Under a laser head's focusing lens, a drawer holds the protective window. This part houses the drawer. Datum: the beam's axis at the part's top face; x right, y back.

1. Above: a flat lens block, 60 x 56 mm, with M4 threads at (±25, ±8). The drawer's seal presses against it.
2. Drawer, from the front: 39.8 mm wide, 15.8 mm high, ending at y = 19.8. Its rear corners have radii of 6 mm on the left and 14 mm on the right, and it must go home one way up only. Its face seats at y = -28, with two M3 thumb screws at x = ±23.5, 8 mm below the top.
3. Below: an air unit, held by M4 screws at (-9, -16) and (16, 18).
4. A 20 mm beam passes through.
5. Fume and spatter; 200 a year.

Since the drawer seals against the lens block, that block can be the slot's roof. The slot is then open at the top, and a cutter reaches all of it from one side. I mill the part from 6061, 60 x 56 x 34 mm, and anodise it.

The slot is 40 mm wide and 16 mm deep, which leaves the drawer 0.1 mm on each side. Its rear corners repeat the drawer's radii of 6 and 14 mm. With the drawer upside down, the sharper corner meets the rounder one, and it stops about 6 mm short, where anyone will notice.

Side walls of 10 mm hold the thumb screws' threads and let the long M4 screws pass up to the lens block, their heads sunk 7 mm. The floor is 18 mm thick, so the air unit's M4 threads, 10 mm deep, end well under the slot and no fume gets in through them. The beam's bore is 22 mm.

The part in CadQuery (millimetres):

```python
"""Window block."""

import cadquery as cq

SIDES = (-1, 1)
PITCH = {3: 0.5, 4: 0.7}
CLEARANCE = {4: 4.5}
COUNTERBORE = {4: 8}
HEAD_W = 60
HEAD_D = 56
BEAM_D = 22
WINDOW_BLOCK_H = 34
SLOT_W, SLOT_H, SLOT_BACK, SLOT_CORNERS = 40, 16, 20, (6, 14)  # unlike corners let the drawer go home one way up only
GRIP_SCREW = 23.5


def corners(a, b):
    return [(i * a, j * b) for i in SIDES for j in SIDES]


WINDOW_SCREWS = corners(25, 8)
CURTAIN_SCREWS = [(-9, -16), (16, 18)]


def tapped(spots, m, depth):
    thread = spots.circle(m / 2).extrude(depth)
    # the core hole runs three pitches deeper
    core = spots.circle((m - PITCH[m]) / 2).extrude(depth + 3 * PITCH[m])
    return thread.union(core)


def window_slot():
    length = HEAD_D + 8
    return (
        cq.Workplane("XY", origin=(0, SLOT_BACK - length, -SLOT_H))
        .box(SLOT_W, length, SLOT_H, centered=(True, False, False))
        .edges("|Z and <X").fillet(SLOT_CORNERS[0])
        .edges("|Z and >X").fillet(SLOT_CORNERS[1])
    )


curtain_spots = cq.Workplane("XY", origin=(0, 0, -WINDOW_BLOCK_H)).pushPoints(CURTAIN_SCREWS)
grip_spots = cq.Workplane(
    cq.Plane(origin=(0, -HEAD_D / 2, -SLOT_H / 2), xDir=(1, 0, 0), normal=(0, 1, 0))
).pushPoints([(s * GRIP_SCREW, 0) for s in SIDES])

result = (
    cq.Workplane("XY", origin=(0, 0, -WINDOW_BLOCK_H))
    .box(HEAD_W, HEAD_D, WINDOW_BLOCK_H, centered=(True, True, False))
    .cut(window_slot())
    .faces("<Z").workplane(origin=(0, 0, 0))
    .pushPoints(WINDOW_SCREWS).cboreHole(CLEARANCE[4], COUNTERBORE[4], 7)
    .pushPoints([(0, 0)]).hole(BEAM_D)
    .cut(tapped(curtain_spots, 4, 10))
    .cut(tapped(grip_spots, 3, 7))
)
```
